Two slotted optical switches mark the ends of a wafer lift's 70 mm vertical stroke; an interrupter on the lift's carriage must trip each one just as the stroke ends, and keep it tripped through 2 mm of overrun. The carriage has a flat top with two M3 threads, 6 mm deep, 28 and 37 mm in front of the mid-plane of the switches' slots, and its rear edge is 9 mm in front of that plane. The slots are 3.2 mm wide and 8 mm deep and open to the left, 6.65 mm to the right of the line of threads; with the carriage at the top of its stroke, the beams lie 4 and 90 mm below its top face, and the 100 pieces a year carry only their own weight, at 40 mm/s in dry air.

The beams fix the blade's height. The upper one is met 4 mm below the carriage's top. At the bottom of the stroke the lower one is 90 − 70 = 20 mm below it. A blade from 4 to 20 mm down therefore trips each switch with one edge, and its 16 mm height keeps the beam covered through the overrun.

I cut it from 1.2 mm stainless 304 sheet by laser and bend it once. In the 3.2 mm slot that leaves 1 mm on each side. The foot lies on the carriage under two screws and reaches back past its edge, where the blade folds down.

The strip is 10 mm wide and passes the switches with 1.65 mm to spare. Only the blade widens to the right: it enters the slots by 5.85 mm and stops 2.15 mm short of their floor. This wider part starts 2.8 mm below the bend, so the fold crosses a plain strip.

The part in CadQuery (millimetres):

```python
"""Flag."""

import cadquery as cq

CLEAR = {3: 3.4, 4: 4.5, 5: 5.5, 6: 6.6}
SHEET, BEND_R = 1.2, 1.2
BEND_OUT = BEND_R + SHEET
SENSOR_Y = 25
FLAG_DROP, FLAG_H, FLAG_REACH = 4, 16, 12.5
FLAG_W = 10
FLAG_SCREW_Y = (53, 62)
FLAG_END = 67


# Lies on the carriage at z = 0; its blade hangs in the sensors' slots at y = 0
half, end = SHEET / 2, FLAG_END - SENSOR_Y
side = (
    cq.Workplane("YZ")
    .moveTo(-half, -FLAG_DROP - FLAG_H)
    .lineTo(half, -FLAG_DROP - FLAG_H)
    .lineTo(half, -BEND_R)
    .tangentArcPoint((BEND_R, BEND_R))
    .lineTo(end, 0)
    .lineTo(end, SHEET)
    .lineTo(BEND_OUT - half, SHEET)
    .tangentArcPoint((-BEND_OUT, -BEND_OUT))
    .close()
)
blade = cq.Workplane("XY", origin=(0, -half, -FLAG_DROP - FLAG_H)).box(
    FLAG_REACH, SHEET, FLAG_H, centered=False
)
flag = (
    side.extrude(FLAG_W / 2, both=True)
    .union(blade)
    .copyWorkplane(cq.Workplane("XY", origin=(0, 0, SHEET)))
    .pushPoints([(0, y - SENSOR_Y) for y in FLAG_SCREW_Y])
    .hole(CLEAR[3], SHEET)
)

result = flag
```
